A free-running wheel for a light toy cart, fixed to its axle.

- Datum: the outer face of the cart's side; distances outward, in mm.
- Axle: steel, 2 mm, with knurl crests of 2.05 and chamfered ends. Its centre is 21 above the table, and its end is at 8.75.
- A push-fit collar, 5 across and 2.5 long, sits on the axle between cart and wheel. Pushing the wheel home must leave the collar at 0.5 from the cart, with no gauge.
- Nothing may reach beyond 14.
- Load: 25 N at the tread when a hand presses on the cart.
- A pupil fits it with one push, under 100 N.
- Dry tables, under 1 turn a second. 40,000 a year.

The hub does most of the work here: it has to grip, stop and set the collar. A PP moulding gives all three in one piece, and the volume pays for the mould.

The tread is 42 mm across, for an axle 21 mm above the table. The hub is 6.25 mm long. Its bore begins as a 2.1 mm guide and grips only over the last 2 mm, at 1.95 mm, which keeps the push within a hand's reach. A 0.5 mm lip then stops the axle's end. At that point the hub's inner face is 3 mm from the cart, so it has pushed the collar to exactly 0.5 mm.

Six spokes, 2.8 mm thick and 3.4 mm at the waist, join hub and rim. If one carried all 25 N it would see 2.6 MPa. The 4 mm wide rim is rounded, and the mould parts at its middle; the core carries the pin for the bore.

The part in CadQuery (millimetres):

```python
"""Wheel: z outward from the middle of its rim, which is 6.65 from the outer face of the cart's side."""

import cadquery as cq

PLY = 2.5
WIRE = 2
PRESS_HOLE = 1.95  # 0.1 tight on the crests
SLIP_HOLE = 2.1  # wire and crests slide through it
GRIP_L = 2  # the wheel grips only this much of the axle's tip, and goes on with 40 to 80 N
WIRE_CHAMFER = 0.3
TRACK = 80  # over the wheels' hubs
HUB_LIP = 0.5  # the axle's end stops on it
COLLAR_L = 2.5
LEAD_IN = 0.3
AXLE_PLAY = 0.5  # between each collar and the cart: the wheels run free on the thickest sheet
SHOULDER_W = 51.5
CART_W = SHOULDER_W + 2 * PLY  # between the sides
SIDE_Y = (CART_W + PLY) / 2
WHEEL_D = 42
RIM_BORE = 31
RIM_W = 4
RIM_R = 1.4
RIM_BLEND = 0.8  # the spokes rise into the rim
BLEND_R = 0.6
SPOKES = 6
SPOKE_T = 2.8
SPOKE_W = (4.2, 3.4, 5.6)  # at the hub, the waist and the rim
SPOKE_WAIST_R = 7
WHEEL_HUB_D = 5.6
WHEEL_HUB_OUT = 2.6
WHEEL_Y = TRACK / 2 - WHEEL_HUB_OUT
AXLE_COLLAR_Y = SIDE_Y + PLY / 2 + AXLE_PLAY
WHEEL_HUB_IN = WHEEL_Y - AXLE_COLLAR_Y - COLLAR_L  # the hub pushes the collar to its place


def outline(*corners):
    """A polygon of corners (x, y) or (x, y, radius)."""
    points = [corner[:2] for corner in corners]
    shape = cq.Sketch().polygon(points + points[:1])
    for x, y, radius in (corner for corner in corners if len(corner) == 3):
        shape = shape.vertices(cq.selectors.NearestToPointSelector((x, y, 0))).fillet(radius).reset()
    return shape


hub_w, waist_w, rim_w = SPOKE_W
hub, bore, tread = WHEEL_HUB_D / 2, RIM_BORE / 2, WHEEL_D / 2
root, tip = hub / 2, bore + RIM_BLEND
grip, guide, lip, axle_end = PRESS_HOLE / 2, SLIP_HOLE / 2, WIRE / 2 - WIRE_CHAMFER, WHEEL_HUB_OUT - HUB_LIP

# hub, web and rim
profile = outline((0, -WHEEL_HUB_IN), (hub, -WHEEL_HUB_IN), (hub, -SPOKE_T / 2, BLEND_R), (bore - RIM_BLEND, -SPOKE_T / 2, RIM_R),
                  (tip, -RIM_W / 2, RIM_R), (tread, -RIM_W / 2, RIM_R), (tread, RIM_W / 2, RIM_R), (tip, RIM_W / 2, RIM_R),
                  (bore - RIM_BLEND, SPOKE_T / 2, RIM_R), (hub, SPOKE_T / 2, BLEND_R), (hub, WHEEL_HUB_OUT, BLEND_R), (0, WHEEL_HUB_OUT))
wheel = cq.Workplane("XZ").placeSketch(profile).revolve(360, (0, 0, 0), (0, 1, 0))

spoke = (
    cq.Workplane("XY", origin=(0, 0, -RIM_W))
    .moveTo(root, -hub_w / 2)
    .threePointArc((SPOKE_WAIST_R, -waist_w / 2), (tip, -rim_w / 2))
    .lineTo(tip, rim_w / 2)
    .threePointArc((SPOKE_WAIST_R, waist_w / 2), (root, hub_w / 2))
    .close()
    .extrude(2 * RIM_W)
)
windows = cq.Workplane("XY", origin=(0, 0, -RIM_W)).circle(bore).circle(hub).extrude(2 * RIM_W)
for i in range(SPOKES):
    windows = windows.cut(spoke.rotate((0, 0, 0), (0, 0, 1), i * 360 / SPOKES))
wheel = wheel.cut(windows.edges("|Z").fillet(BLEND_R / 2))

# the axle's bore: a guide, a grip, and a lip that stops its chamfer
axle_bore = outline((0, -WHEEL_HUB_IN), (guide, -WHEEL_HUB_IN), (guide, axle_end - GRIP_L - LEAD_IN), (grip, axle_end - GRIP_L),
                    (grip, axle_end - grip + lip), (lip, axle_end), (lip, WHEEL_HUB_OUT), (0, WHEEL_HUB_OUT))
wheel = wheel.cut(cq.Workplane("XZ").placeSketch(axle_bore).revolve(360, (0, 0, 0), (0, 1, 0)))
wheel = wheel.faces("<Z").edges(cq.selectors.RadiusNthSelector(0)).chamfer(LEAD_IN)

result = wheel
```
